A wheelchair's joystick swings aside so that the user can get close to a table. Two equal parallel arms carry it, so that it keeps pointing forward. This is one of those arms.

- Pins: shoulder screws, 8 mm in diameter, 110 mm apart on the arm.
- Each shoulder is 10 mm long. A bronze washer of 1.2 mm and a disc spring share it with the arm. The spring gives the right friction when pressed to 0.8 mm.
- The two arms turn in the same plane, on pins 44 mm apart.
- Swing: 120° in all, 60° to each side of the position in which the arms are farthest apart. There are no other stops; the arms themselves should end the swing.
- A hand may press down with 100 N, up to 180 mm from the fixed pins.

Two per chair make 2,000 a year.

The shoulder leaves 10 − 1.2 − 0.8 = 8 mm for the arm, so the plate is 8 mm thick. Any other thickness would change the friction.

The swing sets the width. At 60° from their widest position, the arms' centre lines are 44 × cos 60° = 22 mm apart. With straight sides and a width of 21.8 mm, the two edges meet just past that angle and stop the joystick at both ends, with no extra piece.

The ends are full half-rounds about the pins, so nothing sticks out as they turn.

The arms can crush a finger: the gap between their edges closes from 44 − 21.8 = 22.2 mm to nothing at both ends of the swing. They have to meet somewhere to end the swing, so no other width or outline cures this within the brief. A finger needs a gap of 25 mm. To keep that with arms of this width, the pins would have to be (25 + 21.8) / cos 60° = 94 mm apart, with covered stops elsewhere. Before the chair is sold, the lead engineer has to choose between such a mount and this one with a warning.

For this one, the mount's designer is asked to put a pinch label, 25 mm across, on top of the joystick's case, just behind the stick. Beside the arms, the hand rest above would hide it. The manual must say to swing the joystick by its case, with all fingers clear of the arms. Neither of these keeps a finger out of the gap.

Pressing with 100 N at 180 mm gives 18 N m, or 9 N m for each arm. Across a pin hole the section is (21.8 − 8) × 8² / 6 = 147 mm³, so the stress is 61 MPa, well within 6061-T6.

Rolled plate can be 0.2 mm or more off its thickness. The spring is 1.05 mm high when free and 0.6 mm when flat, so such an error could leave it almost slack or press it flat. The outline is therefore laser-cut from 10 mm plate and both faces are milled, to 8 mm within 0.05 mm. The two 8 mm holes are reamed for a close fit, and the piece is tumbled and anodised to keep its sliding faces from wearing.

CAD program (FreeCAD, mm):

```python
"""Swing link."""

import FreeCAD as App
import Part
from FreeCAD import Vector

PLATE = 8  # the arm's thickness
SWING_LINK_L = 110
SWING_LINK_W = 21.8
SWING_LINK_PIN = 8


def slot(length, width):
    r = width / 2
    edges = [
        Part.LineSegment(Vector(0, -r, 0), Vector(length, -r, 0)).toShape(),
        Part.Arc(Vector(length, -r, 0), Vector(length + r, 0, 0), Vector(length, r, 0)).toShape(),
        Part.LineSegment(Vector(length, r, 0), Vector(0, r, 0)).toShape(),
        Part.Arc(Vector(0, r, 0), Vector(-r, 0, 0), Vector(0, -r, 0)).toShape(),
    ]
    return Part.Face(Part.Wire(edges))


def flat_link(length, width, d):
    link = slot(length, width).extrude(Vector(0, 0, PLATE))
    for x in (0, length):
        link = link.cut(Part.makeCylinder(d / 2, PLATE + 2, Vector(x, 0, -1)))
    return link


result = flat_link(SWING_LINK_L, SWING_LINK_W, SWING_LINK_PIN)
Part.show(result)
```
